- Eight of these posts carry the upper deck of a quadcopter, 35 mm above the lower one. At the nose the upper deck must also clamp two camera plates, which stand 35.04 mm tall on the lower one.
- Lower end: an M3 screw from below, set in medium thread locker, reaches 6 to 6.5 mm into the post. Upper end: an M3 screw, put in dry, reaches 6 mm in.
- At the tail pair, a soft moulded sleeve is pushed over the post from above and must grip its upper end. Its bore is narrowest, 5.7 mm, at 27 mm above the lower deck, and widens from there to 5.84 mm at the upper deck.
- Load: 4 kg is strapped to the upper deck, and the aircraft can climb at 3.5 times its weight. Take the whole 137 N on one post.
- The upper deck comes off often; the post must stay.
- Outdoors, dry. 16,000 a year, so seconds of machine time count.

This is a plain bar job: 6061-T6 aluminium, turned and tapped, 35 mm long. Both ends are alike, so it can't be fitted upside down. The thread locker on the lower screw holds the post when the dry upper screw is undone.

Hold the length to 35 +0/-0.05 mm. The camera plates are then 0.04 to 0.09 mm taller than the posts, and the upper deck clamps them.

The ends are 6 mm across for 5 mm of length. That gives the decks a flat shoulder and stretches the sleeve, whose bore is 5.75 to 5.84 mm at the upper end, by 0.16 to 0.25 mm. Between them the post tapers to a 5 mm waist, which saves weight.

Each end has 8 mm of M3 thread, against at most 6.5 mm of screw, so no screw bottoms before it clamps. The drilled hole runs 1.5 mm deeper for the tap.

The thinnest section is where the thread reaches into the waist, 7 to 8 mm from the end. The wall there is 1 mm and the area 12.6 mm². Even 137 N on one post gives only 11 MPa. A 0.3 mm chamfer at each end leads the sleeve on.

The model, in CadQuery:

```python
"""Standoff."""

import cadquery as cq

STANDOFF_H, STANDOFF_D, STANDOFF_WAIST, STANDOFF_END, STANDOFF_TAPER = 35, 6, 5, 5, 2
STANDOFF_THREAD = 8
LEAD_IN = 0.3


def turned(profile):
    """A round piece from its half section (radius, z)."""
    return cq.Workplane("XZ").polyline(profile).close().revolve(360, (0, 0, 0), (0, 1, 0))


r, waist, c = STANDOFF_D / 2, STANDOFF_WAIST / 2, LEAD_IN
end = [(0, 0), (r - c, 0), (r, c), (r, STANDOFF_END), (waist, STANDOFF_END + STANDOFF_TAPER)]
post = turned(end + [(x, STANDOFF_H - z) for x, z in reversed(end)])
for face in (">Z", "<Z"):
    post = (
        post.faces(face).workplane()
        .cskHole(3, 3 + 0.4, 90, depth=STANDOFF_THREAD)
        .faces(face).workplane()
        .hole(2.5, STANDOFF_THREAD + 1.5)
    )

result = post
```
